If the control fails, this piece has to stop a robot's turning upper body, and be thrown away afterwards. It stands upright in a 36 mm bore, 64 mm deep, in the cast base, 170 mm from the turning axis. Take the bore's mouth as zero height. An M8 set screw in the base bears on the post's side 30 mm below it and keeps the post in.

A steel block 28 mm wide, centred on its own radius, comes round at that distance with its lower edge at 83 mm. Everything else that turns over the post stays at 110 mm or higher. The body must swing freely 170 degrees each way from the point opposite the post, and meet the post within about 2 degrees more.

The blow carries 1,430 J. The castings can take 31 kN at the block, so the post must absorb the energy. We need 200 a year, plus spares.

Yielding is the job, so the post is mild steel S235, left soft. It is a plain turned part, blackened against rust.

At 31 kN and 83 mm above the mouth, the bending moment is 2.57 kN m. Bending through 32 degrees, or 0.56 rad, at that moment takes the 1,430 J. The shank is 35.9 mm, an easy fit in the bore, and fills its full 64 mm depth.

The top can't keep that diameter. Half of 36 plus half of the block's 28 is 32 mm, which at 170 mm radius would stop the body at 169 degrees, inside its range. With a 25 mm tip the sum is 26.5 mm and the stop comes at 171. The body isn't at rest there: at 31 kN, 1,430 J takes 46 mm, or about 16 degrees at this radius. It can turn on to about 187 degrees while the post bends, and cables and guards must allow for that. The moment falls towards the tip, so the post can taper from 30 to 80 mm above the mouth and still bend at the mouth first. It ends at 104 mm, 6 mm below the parts that pass over it.

The part in FreeCAD (millimetres):

```python
"""Stop post; z = 0 lies 190 below the bore's mouth."""

import FreeCAD as App
import Part
from FreeCAD import Vector

STOP_PLAY = 0.1
POST_D, POST_TIP, POST_Z = 36, 25, (126, 190, 220, 270, 294)  # its foot, the socket's mouth, where the cone begins and ends, its top


def turned(profile):
    """Revolves a profile of (diameter, level) about z."""
    points = [Vector(d / 2, 0, z) for d, z in profile]
    section = Part.Face(Part.makePolygon(points + points[:1]))
    return section.revolve(Vector(0, 0, 0), Vector(0, 0, 1), 360)


POST_PROFILE = [(0, POST_Z[0]), (POST_D - 2, POST_Z[0]), (POST_D - STOP_PLAY, POST_Z[0] + 1), (POST_D - STOP_PLAY, POST_Z[2]), (POST_TIP, POST_Z[3]),
                (POST_TIP, POST_Z[4] - 2), (POST_TIP - 4, POST_Z[4]), (0, POST_Z[4])]

result = turned(POST_PROFILE)
Part.show(result)
```
